Design the sheet for the stator stack of a six-pole servo motor. The stack is 22.5 mm long, is clamped between two shields and forms the outside of the motor. At 4,300 rpm its flux alternates at 215 Hz.

Datum is the shaft axis.
- Rotor: 32 mm in diameter, to run with a 0.5 mm gap.
- Shields: about 56.5 mm square at the joints; the stack should lie flush with them.
- Mounting screws: 8.5 mm heads and their tool pass along the corners, on a 47.14 mm square.
- M3 clamping screws at (24.8, 15) and its quarter turns.
- 3 mm dowels at ±(15, 24.8); they centre the stack.
- End insulators: 1.5 mm pegs at radius 24.8, at 70, 110 and 270°.

Nine coils of 1.0 mm wire are wound in place by needle, 17 turns each. Splash and dust outside. We build 5,000 motors a year.

Some 225,000 sheets a year call for a progressive die. M400-50A at 0.5 mm suits 215 Hz, and 45 sheets make the stack. Clamping alone does not keep splash out from between them, and their cut edges rust. The sheet is therefore ordered with bonding varnish on its faces, each stack is baked under pressure, and its outer rim is painted.

The bore is 33 mm for the 0.5 mm gap. Nine teeth, 5.5 mm wide, carry one coil each. The slot mouths are 2.4 mm wide, so that the needle can pass with its wire. The slots end 25 mm from the axis and the flats lie at 28.25 mm, leaving 3.25 mm of yoke. With three phases the yoke carries 0.58 of a tooth's flux, which asks for 3.2 mm.

Corner notches of 4.9 mm radius clear the mounting screw heads. The 3.4 mm screw holes sit beside them and keep 1.75 mm to the edge. The dowel holes are only 0.04 mm over size and are punched together with the bore, because they set the air gap.

The model, in CadQuery:

```python
"""Stator lamination."""

from math import cos, radians, sin
import cadquery as cq

CLEARANCE = {2.5: 2.9, 3: 3.4, 4: 4.5}
MOUNT_PITCH = 47.14
NOTCH_R, NOTCH_EDGE_R = 4.7, 2.5  # room for M5 screw heads
MOTOR_SCREW = (24.8, 15)
DOWEL_D = 3
SHEET = 0.5
STATOR_W = 56.5
TEETH, BORE_D, TOOTH_W, TOOTH_ROOT, SLOT_MOUTH, TIP_BACK = 9, 33, 5.5, 17.9, 2.4, 17.4
SLOT_BOTTOM, SLOT_END, SLOT_R = 24.2, 25, 0.5  # along the tooth, and along the slot
KEY_ANGLES = (70, 110, 270)
PEG_R = 24.8
PEG_D = 1.5


def polar(r, angle):
    return r * cos(radians(angle)), r * sin(radians(angle))


def turned(point, angle):
    c, s = polar(1, angle)
    return point[0] * c - point[1] * s, point[0] * s + point[1] * c


MOTOR_SCREWS = [turned(MOTOR_SCREW, 90 * k) for k in range(4)]
DOWELS = [turned(MOTOR_SCREW[::-1], 180 * k) for k in range(2)]
PEGS = [polar(PEG_R, a) for a in KEY_ANGLES]
SLOT_ANGLES = [90 - 360 / TEETH * k for k in range(TEETH)]


def notched(width, notch):
    """The motor's waist: a square whose corners make room for the mounting screws."""
    inner = MOUNT_PITCH / 2 - notch

    def reach(edge):
        return max(abs(edge.Center().x), abs(edge.Center().y))

    return (
        cq.Workplane("XY")
        .rect(width, 2 * inner)
        .extrude(SHEET)
        .union(cq.Workplane("XY").rect(2 * inner, width).extrude(SHEET))
        .edges("|Z")
        .filter(lambda e: reach(e) < inner + 0.01)
        .fillet(notch)
        .edges("|Z")
        .filter(lambda e: reach(e) > width / 2 - 0.01)
        .fillet(NOTCH_EDGE_R)
    )


def slot_points():
    """One slot about +x, from inside the bore."""
    half = 180 / TEETH
    c, s = polar(1, half)
    flank = [turned((u, TOOTH_W / 2), -half) for u in (TOOTH_ROOT, SLOT_BOTTOM)]
    side = [
        (BORE_D / 2 - 1.5, -SLOT_MOUTH / 2),
        (TIP_BACK, -SLOT_MOUTH / 2),
        *flank,
        (SLOT_END, (SLOT_END * c - SLOT_BOTTOM) / s),
    ]
    return [*side, *[(x, -y) for x, y in side[::-1]]]


STATOR_NOTCH_R, STATOR_SCREW_HOLE, STATOR_DOWEL_HOLE, STATOR_PEG_HOLE = NOTCH_R + 0.2, CLEARANCE[3], DOWEL_D + 0.04, PEG_D + 0.2

# the corners behind the tooth tips are rounded
slot = (
    cq.Workplane("XY")
    .polyline(slot_points())
    .close()
    .extrude(SHEET)
    .edges("|Z")
    .filter(lambda e: e.Center().x > TIP_BACK + 0.1)
    .fillet(SLOT_R)
)

lamination = notched(STATOR_W, STATOR_NOTCH_R)
lamination = lamination.faces(">Z").workplane(origin=(0, 0, 0)).hole(BORE_D)
for angle in SLOT_ANGLES:
    lamination = lamination.cut(slot.rotate((0, 0, 0), (0, 0, 1), angle))
for d, places in ((STATOR_SCREW_HOLE, MOTOR_SCREWS), (STATOR_DOWEL_HOLE, DOWELS), (STATOR_PEG_HOLE, PEGS)):
    lamination = lamination.faces(">Z").workplane(origin=(0, 0, 0)).pushPoints(places).hole(d)

result = lamination
```
